Fitters lean over a robot's arm, so its belts, motors and rising spindle have to be covered from the elbow forward, by something that lifts off upward and does not keep burning, as 320 V leads run inside. From the elbow axis at the frame's rim: the cover stands in a rebate 3.3 mm wide and 2 mm deep, 68 mm in radius at the elbow and 50 mm round the spindle at y -235, and meets a rear cover at y -15; it is screwed to a panel 144 mm up at (±46, -34) and (±42, -126), and to an M4 thread in each flank at y -26, 20 mm up. A collar 40 mm across rises to 350 mm on the spindle and the shaft to 354 mm, sockets fill 54 x 74 mm round (0, -91), a conduit flange 80 mm across stands at the axis, the guard roof, which is taken off for service, is 475 mm up, and 400 are needed a year.

A tall closed shape with bevels, 400 times a year, is a moulding; bent sheet would need many seams. PC-ABS V0 is tough and puts itself out. The wall is 3 mm, which fits the rebate with 0.3 mm to spare.

One hood over the spindle, moulded with the cover, needs no moving seal. It narrows upward as draft, and at the collar's top still has 26 mm of inside radius against the collar's 20. Its slanted top ends about 392 mm up.

The flanks lean 2.4°, and the seam's edge 1°, so both draw from the mould.

The top lies 153 mm up, 9 mm over the panel. Bosses at the screws and the wall of a 62 x 82 mm well round the sockets stand down onto the panel, so a leaning hand is carried there. The two flank holes are drilled afterwards, which saves slides in the mould.

The model, in FreeCAD:

```python
"""Front cover."""

import math
import FreeCAD as App
import Part
from FreeCAD import Vector

CLEARANCE = {3: 3.4, 4: 4.5, 5: 5.5, 6: 6.6}


def both(*points):
    return [(side * x, y, z) for x, y, z in points for side in (1, -1)]


def level(points, z):
    return [Vector(x, y, z) for x, y, _ in points]


def tan(degrees):
    return math.tan(math.radians(degrees))


OUTER_LENGTH = 235
SHAFT_Y = -OUTER_LENGTH
REAR_R, NOSE_R, STRAIGHT = 68, 50, 80
FLANK_R = ((OUTER_LENGTH - STRAIGHT) ** 2 + REAR_R**2 - NOSE_R**2) / (2 * (REAR_R - NOSE_R))
FLANK_TURN = math.asin((OUTER_LENGTH - STRAIGHT) / (FLANK_R - NOSE_R))
REBATE_H = 2
COVER_H, COVER_WALL, COVER_LEAN, TOP_INSET, SEAM_Y, SEAM_GAP, SEAM_LEAN = 153, 3, 2.4, 12, -15, 0.4, 1
CREASE = dict(tip=47, cheek=63, top=126, knee=-160)  # the bevel's lower edge: heights at nose, cheek and top, and where it turns level
SHOULDER = dict(tip=85, cheek=100, top=150, knee=-172)  # its upper edge
SHOULDER_INSET, SHOULDER_LEAN = 6, 1.6
HOOD = [(COVER_H, 38, 30, 43), (156, 37.9, 24.5, 43), (163, 37.6, 21.5, 43), (400, 29.5, 16, 34.5)]  # height, nose radius, tail radius, tail's centre behind the shaft
HOOD_TOP, HOOD_SLOPE, HOOD_STEP, HOOD_EDGE = 367, 29, 2, 4
SPINE = [(-60, 157), (-24, 159), (6, 170), (9, 354), (40, 366), (80, 367)]  # side view of the raised collar and spine, from the shaft
SPINE_BENDS = (40, 18, 14)
POST_H = 140
TOP_PANEL_T = 4
PANEL_TOP = POST_H + TOP_PANEL_T
PORT_WINDOW, PORT_Y, PORT_R = (62, 82), -91, 6
CONDUIT_FLANGE_D = 80
COVER_BOSS = 9
COVE_R, COVE_Y = COVER_WALL / 2, SHAFT_Y + 5  # the round between the covers' top and flanks, inside; it begins where the top leaves the hood
FRONT_COVER_SCREWS = both((46, -34, COVER_H), (42, -126, COVER_H))
LUG_Y = -16
SIDE_SCREW_Z = 20
SIDE_SCREW_PITCH = 20
SIDE_HOLE = 5
LUG_OUT = Vector(math.cos(math.radians(COVER_LEAN)), 0, math.sin(math.radians(COVER_LEAN)))


def side_screws(end):
    """The screws of one cover in its two flanks. end: -1 ahead of the seam, 1 behind it."""
    mouth = Vector(REAR_R - COVER_WALL - SIDE_SCREW_Z * tan(COVER_LEAN), 0, SIDE_SCREW_Z) + LUG_OUT * COVER_WALL
    holes = []
    for k in (1, -1):
        out = Vector(k * LUG_OUT.x, 0, LUG_OUT.z)
        at = Vector(k * mouth.x, LUG_Y + end * SIDE_SCREW_PITCH / 2, mouth.z)
        holes.append(Part.makeCylinder(SIDE_HOLE / 2, COVER_WALL + 0.4, at - out * (COVER_WALL + 0.2), out))
    return holes


def arc(a, b, c):
    return Part.Arc(Vector(a), Vector(b), Vector(c)).toShape()


def segment(a, b):
    return Part.LineSegment(Vector(a), Vector(b)).toShape()


def rounded(points, radii):
    """A closed outline through these points, rounded at the corners that have a radius."""
    corners = []
    for i, (p, r) in enumerate(zip(points, radii)):
        if not r:
            corners.append((p, p, p))
            continue
        a = (points[i - 1] - p).normalize()
        b = (points[(i + 1) % len(points)] - p).normalize()
        half = a.getAngle(b) / 2
        reach = r / math.tan(half)
        middle = p + (a + b).normalize() * (r / math.sin(half) - r)
        corners.append((p + a * reach, middle, p + b * reach))
    edges = []
    for i, (corner, r) in enumerate(zip(corners, radii)):
        if r:
            edges.append(arc(*corner))
        edges.append(segment(corner[2], corners[(i + 1) % len(corners)][0]))
    return Part.Wire(edges)


def oblong(size, r, y, z):
    w, h = size[0] / 2, size[1] / 2
    return rounded([Vector(-w, y - h, z), Vector(w, y - h, z), Vector(w, y + h, z), Vector(-w, y + h, z)], [r] * 4)


def prism(size, r, y, low, high, taper):
    """A rounded block from one height to another; it narrows on the way with a positive taper."""
    grow = -abs(high - low) * tan(taper)
    return Part.makeLoft([oblong(size, r, y, low),
                          oblong((size[0] + 2 * grow, size[1] + 2 * grow), r + grow, y, high)], True, True)


def half_space(point, normal):
    """A large block on that side of a plane to which its normal points."""
    place = App.Placement(point, App.Rotation(Vector(0, 0, 1), normal))
    return Part.makeBox(1000, 1000, 1000, Vector(-500, -500, 0)).transformed(place.toMatrix())


def flank(turn, inset):
    r = FLANK_R - inset
    return REAR_R - FLANK_R + r * math.cos(turn), -STRAIGHT - r * math.sin(turn)


def girth(line, inset_at):
    """A line round the outer arm: level behind its knee, and falling from there to the nose."""
    tip, cheek, top = line["tip"], line["cheek"], line["top"]
    knee, sweep = math.asin((-line["knee"] - STRAIGHT) / FLANK_R), math.pi / 2 - FLANK_TURN
    nose, rise = [], []
    for k in range(-8, 9):
        a = sweep * k / 8
        z = tip + (cheek - tip) * (1 - math.cos(a)) / (1 - math.cos(sweep))
        r = NOSE_R - inset_at(z)
        nose.append(Vector(r * math.sin(a), SHAFT_Y - r * math.cos(a), z))
    for k in range(5):
        z = cheek + (top - cheek) * k / 4
        rise.append(Vector(*flank(FLANK_TURN + (knee - FLANK_TURN) * k / 4, inset_at(z)), z))
    run = [Vector(*flank(knee * k / 2, inset_at(top)), top) for k in (2, 1, 0)]
    r = REAR_R - inset_at(top)

    def left(points):
        return [Vector(-p.x, p.y, p.z) for p in points[::-1]]

    def curve(points):
        if tip == top:
            return arc(points[0], points[len(points) // 2], points[-1])
        spline = Part.BSplineCurve()
        spline.interpolate(points)
        return spline.toShape()

    return Part.Wire([curve(nose), curve(rise), arc(*run), segment(run[-1], (r, 0, top)),
                      arc((r, 0, top), (0, r, top), (-r, 0, top)),
                      segment((-r, 0, top), left(run)[0]), arc(*left(run)), curve(left(rise))])


def plan_view(inset, z=0, knee=CREASE["knee"]):
    return girth(dict(tip=z, cheek=z, top=z, knee=knee), lambda _: inset)


def drop(z, nose, tail, back):
    """A section of the hood: round about the shaft, and narrowing to a round tail."""
    s = (nose - tail) / back
    c = math.sqrt(1 - s * s)
    a, b = (nose * c, SHAFT_Y + nose * s, z), (tail * c, SHAFT_Y + back + tail * s, z)
    la, lb = (-a[0], a[1], z), (-b[0], b[1], z)
    return Part.Wire([arc(la, (0, SHAFT_Y - nose, z), a), segment(a, b),
                      arc(b, (0, SHAFT_Y + back + tail, z), lb), segment(lb, la)])


def cover_body(wall=0):
    """Cover and hood as one solid; with a wall, the room inside them."""
    shoulder = {**SHOULDER, "top": SHOULDER["top"] - wall}

    spine = Part.makeLoft([drop(z - wall, nose - wall, tail - wall, back) for z, nose, tail, back in HOOD], True, True)
    side = [Vector(-NOSE_R, SHAFT_Y + wall + y, z - wall)
            for y, z in [*SPINE, (SPINE[-1][0], 420), (SPINE[0][0], 420)]]
    above = Part.Face(rounded(side, [0, *SPINE_BENDS, 0, 0, 0, 0])).extrude(Vector(2 * NOSE_R, 0, 0))
    spine = spine.cut(above)

    (z0, *low), (z1, *high) = HOOD[-2:]
    start = [a + (a - b) * 17 / (z1 - z0) for a, b in zip(low, high)]
    hood = Part.makeLoft([drop(z, nose - wall - HOOD_STEP, tail - wall - HOOD_STEP, back)
                          for z, nose, tail, back in ((z0 - 17, *start), HOOD[-1])], True, True)
    slope = Vector(0, -tan(HOOD_SLOPE), 1).normalize()
    hood = hood.cut(half_space(Vector(0, SHAFT_Y, HOOD_TOP) - slope * wall, slope))
    top = max(hood.Faces, key=lambda f: f.CenterOfMass.z)
    hood = hood.makeFillet(HOOD_EDGE - wall, top.Edges)

    body = Part.makeLoft([plan_view(wall - REBATE_H * tan(COVER_LEAN), -REBATE_H),
                          girth(CREASE, lambda z: wall + z * tan(COVER_LEAN)),
                          girth(shoulder, lambda z: wall + SHOULDER_INSET + z * tan(SHOULDER_LEAN)),
                          plan_view(wall + TOP_INSET, COVER_H - wall, SHOULDER["knee"])], True, True)
    if wall:
        ahead = half_space(Vector(0, COVE_Y, 0), Vector(0, -1, 0))
        nose = body.common(ahead)
        body = body.cut(ahead)
        top = max(body.Faces, key=lambda f: f.CenterOfMass.z)
        body = body.makeFillet(COVE_R, sorted(top.Edges, key=lambda e: e.CenterOfMass.y)[1:])
        body = body.fuse(nose)
    return body.fuse(spine).fuse(hood)


def seam_plane(end):
    """The open end of the front (-1) or rear (1) cover, looking into that cover."""
    return Vector(0, SEAM_Y + end * SEAM_GAP / 2, 0), Vector(0, end, end * tan(SEAM_LEAN))  # leans so that it draws from the mould


def cover_openings():
    """What the cavity's steel takes out of a cover's top: the way for the conduit flange, the screw holes and the well for the ports."""
    under = COVER_H - COVER_WALL
    r, h = CONDUIT_FLANGE_D / 2 + 0.5, COVER_WALL + 1
    steel = [Part.makeCone(r, r + h * tan(1), h, Vector(0, 0, under))]
    for p in level(FRONT_COVER_SCREWS, PANEL_TOP):
        steel.append(Part.makeCone(CLEARANCE[4] / 2, CLEARANCE[4] / 2 + 0.2, COVER_H + 1 - PANEL_TOP, p))
    steel.append(prism(PORT_WINDOW, PORT_R, PORT_Y, PANEL_TOP, COVER_H + 1, taper=-1))
    return steel


def cover_room():
    """The room under a cover, less the bosses and the wall of the well, which stand on the top panel."""
    room = cover_body(COVER_WALL)
    h = COVER_H - 1 - PANEL_TOP
    bosses = [Part.makeCone(COVER_BOSS / 2 - h * tan(1), COVER_BOSS / 2, h, p) for p in level(FRONT_COVER_SCREWS, PANEL_TOP)]
    bosses.append(prism((PORT_WINDOW[0] + 4.5, PORT_WINDOW[1] + 4.5), PORT_R + 2.25, PORT_Y, COVER_H - 1, PANEL_TOP, taper=1))
    for boss in bosses:
        room = room.cut(boss)
    # the roots of the bosses and of the well, on the underside of the top
    roots = [e for e in room.Edges if abs(e.CenterOfMass.z - (COVER_H - COVER_WALL)) < 0.1
             and e.BoundBox.YMin > -140 and e.BoundBox.YMax < -25]
    return room.makeFillet(COVER_WALL / 3, roots)


end = -1

shell = cover_body().cut(cover_room())
seam, inward = seam_plane(end)
shell = shell.cut(half_space(seam, inward * -1))
for tool in cover_openings() + side_screws(end):
    shell = shell.cut(tool)

result = shell
Part.show(result)
```
